The fingertip of an underwater gripper presses on live specimens with up to 11 N, at a pad 18 mm beyond its joint. With that joint's axis as datum, a flexible core, 9.6 x 9.2 mm, comes in with its middle 1.3 mm to the palm side of the centreline, and ends at 11 mm in a head 13 x 6 x 1.5 mm. The joint needs the first 3 mm free. Two oval tubes, with bores of 7 x 2.1 mm and walls of 0.3 mm, run along the finger, one on the centreline and one 3.6 mm nearer the palm, and end at 27.5 mm. As drawn, with the joint curled 50 degrees, core and tubes follow its bend, 20 mm in radius on the centreline, and are straight from 9.3 mm on. Metal plates slide in them, up to 26.5 mm out, and sea water must be able to flow out of both tubes at the tip. The whole fingertip may reach 35 mm from the joint. Forty are needed a year.

Soft contact comes first, so the tip is polyurethane rubber, Shore A 20, poured round the core's head and the tubes. At the pad there is over 5 mm of rubber between the palm-side tube and the skin, which keeps the hard plate away from the specimen.

On the centreline the body starts 5.3 mm from the joint and laps the core by 5.7 mm; the buried head keys it on. It is about 20 mm thick and 22 mm wide, and rounds off to a blunt nose 31 mm from the joint, about 4 mm beyond the tubes' ends.

Two ports of the tubes' own bore, 7 x 2.1 mm, carry on from them through the nose. They are cast in line with the tubes, so the same mandrels can form both, and the water has no step to pass. A 1.1 mm seam ridge runs along both sides to the tip.

The part in CadQuery (millimetres):

```python
"""End phalanx. The origin is the knuckle's axis, not the end joint's, which lies at x = -2.9, z = 51.6. The tip points along +x, 2 degrees down, its palm toward -z."""

import math
import cadquery as cq

SEGMENTS = (39.02, 23.03)  # knuckle to middle joint, to end joint
FLEXION = (62, 70, 50)  # how far each zone is curled as drawn
PLATE_SPACING = 3.6  # flexor to extensor
BEND_RADIUS = 20  # of the flexor at the end joint
TUBE_BORE_W, TUBE_BORE_H, TUBE_WALL = 7, 2.1, 0.3  # gauge 4 sleeving, held oval by a mandrel while the rubber is cast
CORE_W, CORE_H, CORE_R, CORE_BACK = 9.6, 9.2, 2.5, -3.3  # the rubber round the tubes in a fold; its back lies so far behind the flexor
END_CORE = 11  # from the end joint
CORE_HEAD = (13, 6, 1.5)  # across, high, long: it keys that end into the phalanx
TUBE_END = 27.5  # from the end joint
END_PHALANX = [(0.8, 60.9, 4, 41.8, 10.6), (8, 60.4, 10, 40.4, 11), (15, 59.6, 16, 40.5, 10.9), (20.5, 59, 21, 41.9, 9.9), (24.3, 58.4, 24.5, 44.2, 8.1), (26.7, 56.9, 27, 47.5, 5.6), (28.1, 54.2, 28.3, 51, 2)]
SEAM = [(-2.6, 2.4, 13.2), (-5.7, 8, 13.2), (-8.7, 13.6, 13.2), (-11.5, 19.9, 13.2), (-14.2, 26.1, 12.9), (-16.4, 31.4, 12.5), (-16.9, 36.9, 12.3), (-15.8, 41.4, 12.2),
        (-12.6, 45.9, 12.2), (-8.7, 50.6, 11.8), (-4.3, 53.9, 11.3), (1.5, 55.6, 11.4), (8, 55.5, 11.8), (15, 55.2, 11.7), (20.5, 54.9, 10.7), (24.6, 54.6, 8.8), (27.1, 54.1, 5.8), (28.4, 53.6, 2.4)]
SEAM_W = 1.1
OVAL = 2.3  # how full a section is: 2 would be an ellipse
CORNER_R = 2  # of the core's head


def point(x, z):
    return cq.Vector(x, 0, z)


def heading(angle):
    return point(math.cos(math.radians(angle)), math.sin(math.radians(angle)))


HEADINGS = [180 - sum(FLEXION[:k]) for k in range(4)]  # root and the three links
END_JOINT = heading(HEADINGS[1]) * SEGMENTS[0] + heading(HEADINGS[2]) * SEGMENTS[1]


def across(at, way):
    """The workplane square to a link at a point of it: x runs across the finger, y to its palm."""
    return cq.Workplane(cq.Plane(origin=at, xDir=cq.Vector(0, -1, 0), normal=way))


def on_link(along, off=0):
    """The workplane across the last link, so far from the end joint and off to the palm side of the flexor."""
    at = END_JOINT + heading(HEADINGS[3]) * along + heading(HEADINGS[3] - 90) * off
    return across(at, heading(HEADINGS[3]))


def core_room():
    """The end of the fold's core, with its head."""
    middle = CORE_BACK + CORE_H / 2
    bend_end = BEND_RADIUS * math.tan(math.radians(FLEXION[2] / 2))
    section = cq.Sketch().rect(CORE_W, CORE_H).vertices().fillet(CORE_R)
    head = cq.Sketch().rect(*CORE_HEAD[:2]).vertices().fillet(CORNER_R)
    bend = on_link(bend_end, middle).placeSketch(section).revolve(FLEXION[2], (0, BEND_RADIUS - middle), (1, BEND_RADIUS - middle))
    straight = on_link(bend_end, middle).placeSketch(section).extrude(END_CORE - bend_end)
    return bend.union(straight).union(on_link(END_CORE, middle).placeSketch(head).extrude(-CORE_HEAD[2]))


def oval(a, b, half, widest):
    """A closed section from a to b in the side view, and half wide to the front and to the rear."""
    points = []
    for k in range(16):
        c, s = math.cos(k * math.pi / 8), math.sin(k * math.pi / 8)
        reach = (abs(c) ** OVAL + abs(s) ** OVAL) ** (-1 / OVAL)
        points.append(a + (b - a) * (widest + reach * s * (1 - widest if s > 0 else widest)) + cq.Vector(0, half * reach * c, 0))
    return cq.Wire.assembleEdges([cq.Edge.makeSpline(points, periodic=True, parameters=list(range(17)))])


def flesh(stations, widest=0.47):
    """Evenly spaced sections on two smooth rails, one along the back and one along the palm."""
    back, palm = [cq.Edge.makeSpline([cq.Vector(s[k], s[4], s[k + 1]) for s in stations]) for k in (0, 2)]
    count = 2 * len(stations) - 1
    pairs = [(back.positionAt(k / (count - 1)), palm.positionAt(k / (count - 1))) for k in range(count)]
    return [oval(point(a.x, a.z), point(b.x, b.z), (a.y + b.y) / 2, widest) for a, b in pairs]


def seam(first, last):
    """Sections of the mould seam, a thin web that stands out at both sides and bridges the grooves."""
    sections = []
    for k in range(first, last + 1):
        (x, z, half), before, after = SEAM[k], SEAM[max(k - 1, 0)], SEAM[min(k + 1, len(SEAM) - 1)]
        way = point(after[0] - before[0], after[1] - before[1])
        sections.append(across(point(x, z), way).slot2D(2 * half, SEAM_W).val())
    return sections


def slots(along, wall, length):
    """Both tubes' outlines, drawn out along the last link."""
    return (
        on_link(along)
        .pushPoints([(0, 0), (0, PLATE_SPACING)])
        .slot2D(TUBE_BORE_W + 2 * wall, TUBE_BORE_H + 2 * wall)
        .extrude(length)
    )


# the room in front of the phalanx's end face
room = (
    cq.Workplane("XZ")
    .polyline([END_PHALANX[0][:2], END_PHALANX[0][2:4], (35, 40), (35, 60)])
    .close()
    .extrude(20, both=True)
)

web = cq.Workplane(obj=cq.Solid.makeLoft(seam(10, len(SEAM) - 1))).intersect(room)
body = cq.Workplane(obj=cq.Solid.makeLoft(flesh(END_PHALANX, 0.38)))

tubes = slots(END_CORE, TUBE_WALL, TUBE_END - END_CORE)
water_ports = slots(TUBE_END, 0, 6)

result = web.union(body).cut(core_room()).cut(tubes).cut(water_ports)
```
